The cabinet's doors are folded from 2 mm sheet, too thin to hold hinge screws. Design the backing that goes inside a door's hinge edge and takes them.

Heights count from the door's middle, depths from the back edge of its folded rim. Four hinges sit at ±284 and ±852 mm. Each has three M5 screws, 20 mm apart in height, in a row at 13 mm depth. They come from outside through 2 mm of hinge and 2 mm of rim, and are 10 mm long. Inside, the rim is 22 mm deep up to the door's skin, with a bend of 2 mm radius in that corner. The door is 1766 mm high inside.

The heavier door weighs about 40 kg with its cooler, centred 350 mm from the hinge pins. Left and right doors should use the same part, two per cabinet and 60 a year.

All twelve threads go into one bar. It keeps the four hinges in line and stiffens the door's edge over its full height, which separate pads wouldn't do.

A 20 x 5 mm flat bar of S235 only has to be sawn, drilled and tapped. Its 20 mm cover the flat part of the rim and stop where the bend begins. At 5 mm thick it gives an M5 about six turns of thread, where the sheet alone would give two or three. The screws come through by 1 mm.

The load is small. The open door pulls at its top hinge with 40 kg x 9.81 x 350 / 1704 = 81 N. With the whole weight there too, each screw takes about 133 N.

The bar is 1760 mm long, so 3 mm stay free at each end inside the door. Its holes are symmetrical about the middle, so the same bar fits the other door upside down. The hinge screws hold it in place while it is welded in, so the threads line up with the holes.

The part in build123d (millimetres):

```python
"""Hinge strip. Welded behind a cabinet door's edge, it gives the hinge screws their thread.
It is drawn in its place in the left door: the door's middle is at z = 1695, the back edge of the rim at x = 1356, and the rim's inner face at y = -778."""

import math
from collections import namedtuple
from build123d import *

X = Vector(1, 0, 0)
Y = Vector(0, 1, 0)
Z = Vector(0, 0, 1)
NEAR, FAR = SIDES = (-1, 1)  # left and right door, seen from outside
SHEET = 2
DRILL_POINT = 0.3  # of the diameter, at 118 degrees
FRAME_L = 930
FRAME_HALF = 780
GASKET_GAP = 3
CABINET_X = (FRAME_L, 1353)
CABINET_Z = (810, 2580)
CABINET_DOOR_X = (CABINET_X[1] + GASKET_GAP, 1380)
CABINET_HINGES_Z = [843 + 568 * k for k in range(4)]
Metric = namedtuple("Metric", "pitch hole head key flats nut")
METRIC = {3: Metric(0.5, 3.4, 5.5, 2.5, 5.5, 2.4), 4: Metric(0.7, 4.5, 7, 3, 7, 3.2), 5: Metric(0.8, 5.5, 8.5, 4, 8, 4.7),
          6: Metric(1, 6.6, 10, 5, 10, 5.2), 8: Metric(1.25, 9, 13, 6, 13, 6.8), 10: Metric(1.5, 11, 16, 8, 16, 8.4),
          12: Metric(1.75, 13.5, 18, 10, 18, 10.8), 16: Metric(2, 17.5, 24, 14, 24, 14.8),
          20: Metric(2.5, 22, 30, 17, 30, 18), 24: Metric(3, 26, 36, 19, 36, 21.5)}
HERE, ADD, CUT = Location(), Mode.ADD, Mode.SUBTRACT
HANGING = (Align.CENTER, Align.CENTER, Align.MAX)


def at(point, way=Z, across=None):
    """The place at a point whose z runs along way and whose x runs along across."""
    way = Vector(way).normalized()
    across = (Y if abs(way.X) > 0.9 else X) if across is None else across
    return Location(Plane(Vector(point), x_dir=across - way * across.dot(way), z_dir=way))


def spot(place, point=(0, 0, 0)):
    """Where a point of a placed piece lies."""
    return (place * Pos(Vector(point))).position


def heading(place, way=Z):
    return spot(place, way) - spot(place)


def size(span):
    return abs(span[1] - span[0])


def inset(span, by):
    return span[0] + by, span[1] - by


def block(xs, ys, zs, mode=ADD, r=0, along=Axis.Z):
    """A box between three pairs of faces; r rounds its edges along one axis."""
    box = Solid.make_box(size(xs), size(ys), size(zs), Plane((min(xs), min(ys), min(zs))))
    add(box.fillet(r, box.edges().filter_by(along)) if r else box, mode=mode)


def revolved(profile):
    """Revolves corners given as (diameter, z) about the z axis."""
    profile = [p for p, before in zip(profile, [None, *profile]) if p != before]
    return Solid.revolve(Face(Wire.make_polygon([(d / 2, 0, z) for d, z in profile])), 360, Axis.Z)


def stepped(start, steps):
    """Corners of steps (diameter, up to z) and tapers (diameter, diameter, up to z)."""
    profile = []
    for *ds, end in steps:
        profile += [(ds[0], start), (ds[-1], end)]
        start = end
    return profile


def blind_thread(d, depth, pitch=None):
    """A tapped hole along z; the core hole goes three pitches deeper and ends in the drill's point."""
    pitch = pitch or METRIC[d].pitch
    core, floor = round(d - pitch, 1) if d <= 13 else round(4 * (d - pitch)) / 4, depth + 3 * pitch
    return revolved([(0, 0), *stepped(0, [(d, depth), (core, floor)]), (0, floor + DRILL_POINT * core)])


def xyz(point):
    return [round(value, 4) + 0.0 for value in point]


def thread(male, d, pitch, start, end):
    return {"male": male, "d": d, "pitch": pitch, "from": xyz(start), "to": xyz(end)}


def put(names, *moves, **more):
    """A step in the order of assembly; the moves lead from the place outward."""
    step = {"put": [names] if isinstance(names, str) else names, **more}
    if len(moves) == 1:
        return {**step, "from": xyz(moves[0].normalized()), "travel": round(moves[0].length, 1)}
    return {**step, "path": [xyz(move) for move in moves]} if moves else step


class Screws:
    """Like screws of one joint. Their heads bear at points, and their shanks run along way through grip mm of clearance.
    The pattern is repeated at each place in on. A piece gets its holes in the pattern's own frame, or seen from its place."""

    stock = {}

    def __init__(self, kind, d, length, points, way, grip, on=(HERE,), nuts=False):
        self.d, self.length, self.grip, self.metric = d, length, grip, METRIC[d]
        self.depth = length - grip + math.ceil(2 * self.metric.pitch)
        self.own = [at(p, -way) for p in points]
        self.placed = [[place * p for p in self.own] for place in on]
        self.screws = [self.take(f"{kind} M{d}x{length}", row) for row in self.placed]
        self.nuts = [self.take(f"Nut M{d}", [p * at(-Z * grip, -Z) for p in row]) if nuts else [] for row in self.placed]

    def take(self, name, places):
        taken = self.stock.setdefault(name, [])
        taken += places
        return [f"{name}-{k + 1}" for k in range(len(taken) - len(places), len(taken))]

    def seen_from(self, place):
        return self.own if place is None else [place.inverse() * p for row in self.placed for p in row]

    def cut(self, place, d, start, end):
        with Locations(*[p * Pos(0, 0, -start) for p in self.seen_from(place)]):
            Cylinder(d / 2, end - start, align=HANGING, mode=CUT)

    def clear(self, place=None, sunk=0):
        self.cut(place, self.metric.hole, 0, self.grip)
        if sunk:
            self.cut(place, self.metric.head + (1 if self.d < 8 else 2), -sunk, 0)

    def tap(self, place=None, through=0):
        self.cut(place, self.d, self.grip, self.grip + (through or self.depth))

    def blind_threads(self, place=None):
        hole = at(-Z * self.grip, -Z) * blind_thread(self.d, self.depth)
        return [p * hole for p in self.seen_from(place)]

    def tap_blind(self, place=None):
        add(self.blind_threads(place), mode=CUT)

    def threads(self, place=None, rows=1):
        """The tapped holes of a bought part."""
        places = self.seen_from(place)[:rows * len(self.own)]
        return [thread(False, self.d, self.metric.pitch, spot(p, -Z * self.grip), spot(p, -Z * (self.length + 1))) for p in places]

    def names(self, *rows):
        return [name for k in rows or range(len(self.placed)) for name in self.screws[k] + self.nuts[k]]

    def steps(self, *rows, singly=False, further=0):
        """Their steps in the order of assembly; singly where they stand round something, further where they lie deep."""
        found = []
        for k in rows or range(len(self.placed)):
            out = heading(self.placed[k][0])
            found += [put(names, out * (self.length + 2 + further - min(self.grip, 0))) for names in (self.screws[k] if singly else [self.screws[k]])]
            if self.nuts[k]:
                found.append(put(self.nuts[k], -out * (self.length - self.grip + 2)))
        return found


TURNED_OVER = {NEAR: HERE, FAR: Rot(180, 0, 0)}  # a near hinge serves the far side upside down
CABINET_HINGES = [Pos(0, 0, z) * TURNED_OVER[side] for side in SIDES for z in CABINET_HINGES_Z]
CABINET_FLAP_SCREWS = Screws("Button screw", 5, 10, [(1369, -FRAME_HALF - 2, z) for z in (-20, 0, 20)], Y, 2 + SHEET, CABINET_HINGES)

with BuildPart() as strip:
    block((CABINET_DOOR_X[0], CABINET_DOOR_X[0] + 20), (SHEET - FRAME_HALF, SHEET + 5 - FRAME_HALF), inset(CABINET_Z, 5))
    CABINET_FLAP_SCREWS.tap(HERE)

result = strip.part
```
